- Purpose: a low fence that keeps upright magazines in line where they change lanes. Operators also set magazines down here by hand, up to 5 mm off line, and they must drop into place.
- Datum: the deck's top face, the fence's centre line, and one end of the fence.
- Magazine: its foot slides 4 mm above the deck, with a 1 mm bevel round its lower edge. Its side passes 5 mm from the centre line.
- Deck: 10 mm thick, with two 4.5 mm holes on the centre line, 20 and 100 mm from the datum end, countersunk below for M4 x 20 screws.
- Room along the line: from -5 to 124 mm.
- Load: a stalled drive can press a magazine sideways with 188 N.
- Dry, indoors. 40 a year.

A bar 8 mm wide leaves 1 mm between its side and the passing magazine. The 5 mm of misplacement is then shared out: 3 mm of bevel on the bar, that 1 mm gap, and the magazine's own 1 mm bevel. The bar's bevels are 6 mm high, steep enough for the magazine to slide down under its own weight, and lie on both sides so that the bar can't be fitted wrongly.

It is 20 mm high. The straight flank ends 14 mm above the deck, which gives 10 mm of guiding face above the sliding level. Pushed there with 188 N, the bar tips about its edge 4 mm from the screws: 188 x 14 / 4 = 660 N, or 330 N a screw, which M4 carries easily.

The bar is 6061-T6 flat stock, sawn to 120 mm, with milled bevels and two M4 threads 12 mm deep from below, so that no screw head shows on top.

The part in build123d (millimetres):

```python
"""Short guide."""

from build123d import *

UP = (0, 0, 1)
PITCH = {3: 0.5, 4: 0.7, 5: 0.8, 6: 1, 8: 1.25, 12: 1.75, 16: 2}


def size(ends):
    return ends[1] - ends[0]


def grid(*axes):
    xs, ys, zs = [a if isinstance(a, (tuple, list, range)) else [a] for a in axes]
    return [(x, y, z) for x in xs for y in ys for z in zs]


GUIDE_W = 8
GUIDE_H = 20
GUIDE_BEVEL = (3, 6)
SHORT_GUIDE_L = 120
SHORT_GUIDE_HOLES = (20, 100)
CUT = Mode.SUBTRACT
BASED = (Align.CENTER, Align.CENTER, Align.MIN)
SKETCH_PLANES = {"x": Plane.YZ, "y": Plane.XZ, "z": Plane.XY}


def along(points, way):
    return Locations(*[Plane(p, z_dir=way).location for p in points])


def round_(d, length, points=((0, 0, 0),), way=UP, mode=Mode.ADD):
    with along(points, way):
        Cylinder(d / 2, length, align=BASED, mode=mode)


def bore(d, depth, points=((0, 0, 0),), way=UP):
    round_(d, depth, points, way, CUT)


def profile(axis, ends, points, mode=Mode.ADD):
    """An outline of (u, v) or (u, v, corner radius) across an axis, extruded between two ends."""
    with BuildSketch() as outline:
        Polygon(*[p[:2] for p in points], align=None)
        for p in points:
            if len(p) > 2 and p[2]:
                fillet(outline.vertices().sort_by_distance(p[:2])[0], p[2])
    plane = SKETCH_PLANES[axis].offset(-ends[1] if axis == "y" else ends[0])
    add(extrude(plane * outline.sketch.face(), size(ends), dir=plane.z_dir, mode=Mode.PRIVATE), mode=mode)


def thread(d, depth, points, way):
    """A blind thread, drilled three pitches deeper."""
    bore(d, depth, points, way)
    core = round(d - PITCH[d] + 0.001, 1)
    bore(core, depth + 3 * PITCH[d], points, way)


length = SHORT_GUIDE_L
holes = SHORT_GUIDE_HOLES

half, (across, down) = GUIDE_W / 2, GUIDE_BEVEL
with BuildPart() as bar:
    profile("y", (0, length), [(-half, 0), (half, 0), (half, GUIDE_H - down), (half - across, GUIDE_H), (across - half, GUIDE_H), (-half, GUIDE_H - down)])
    thread(4, 12, grid(0, holes, 0), UP)

result = bar.part
```
